A milling fixture is lined up on its machine table by two keys, 106 mm apart in one slot. The fixture's feet may sit slightly out of square with that slot, and the keys must not bind.

Requirements, from the seat's axis at the foot's face:

- table slot 16 H8, entered from above
- seat in the foot: 12 H7, 11 mm deep, with a 5.5 mm drain hole above it
- a 4 mm pin crosses the seat parallel to the foot and square to the slot, its axis 6.75 mm to one side and 5 mm up; it must keep the key from falling out when the fixture is lifted
- coolant from the drain hole must pass on into the slot
- repeated fitting to cast iron tables, wet with emulsion
- 120 a year

If the key can turn, the slot itself squares it, and the foot need only place its axis. The key is therefore a 20 mm long block on a round shank, 11.98 mm in diameter and 10 mm long, which leaves 1 mm at the bottom of the seat.

The pin lies in a notch 4.5 mm high, cut to a flat 4.5 mm from the axis. That leaves 0.25 mm all round the pin: it retains the key and allows 3.8° of turn either way.

C45 is milled, hardened and ground, because the flanks rub on iron at every fitting. They are 15.992 mm apart, so they never exceed the 16 mm slot. Plating, done before grinding, protects the other faces. The block stands 5 mm into the slot with 0.4 mm lead-in chamfers, and a 5.1 mm hole drains through the middle. The chamfers find a sharp-edged slot only while the key is turned less than 2.5°, so each key is set roughly straight by finger before the fixture is lowered.

The model, in build123d:

```python
"""Table key."""

from build123d import *

EDGE = 0.5  # chamfer on the shank's end
KEY_L = 20
KEY_W = 16  # the table's 16 H8 reference slot, DIN 650; the key is ground to between 15.984 and 16
KEY_BAND = 0.004  # each flank is ground within this of its place, plus or minus, and never over size
KEY_FLANK = KEY_W / 2 - KEY_BAND
KEY_HOLE = 5.1  # vents the key's seat and passes coolant from the drain hole into the slot
KEY_EDGE = 0.4
KEY_H = 5
KEY_SHANK_D = 12
KEY_SHANK_L = 10
KEY_PLAY = 0.02
KEY_PIN_D = 4
KEY_FLAT, KEY_PIN_Z, KEY_FREE = 4.5, 5, 0.25  # the pin lies in a notch of the shank, free all round: it only keeps the key in
KEY_NOTCH = KEY_PIN_D + 2 * KEY_FREE
UP = (Align.CENTER, Align.CENTER, Align.MIN)


def end_face(builder, which):
    """The lowest (0) or highest (-1) face of what is being built."""
    return builder.faces().filter_by(Plane.XY).sort_by(Axis.Z)[which]


def key_outline():
    with BuildSketch() as outline:
        Rectangle(2 * KEY_FLANK, KEY_L)
        chamfer(outline.vertices(), KEY_EDGE)
    return outline.sketch


with BuildPart() as key:
    extrude(key_outline(), amount=-KEY_H)
    chamfer(end_face(key, 0).edges(), KEY_EDGE)
    Cylinder((KEY_SHANK_D - KEY_PLAY) / 2, KEY_SHANK_L, align=UP)
    chamfer(end_face(key, -1).edges(), EDGE)
    with Locations((0, KEY_FLAT, KEY_PIN_Z)):  # notch for the pin
        Box(KEY_W, KEY_L, KEY_NOTCH, align=(Align.CENTER, Align.MIN, Align.CENTER), mode=Mode.SUBTRACT)
    Hole(KEY_HOLE / 2)

result = key.part
```
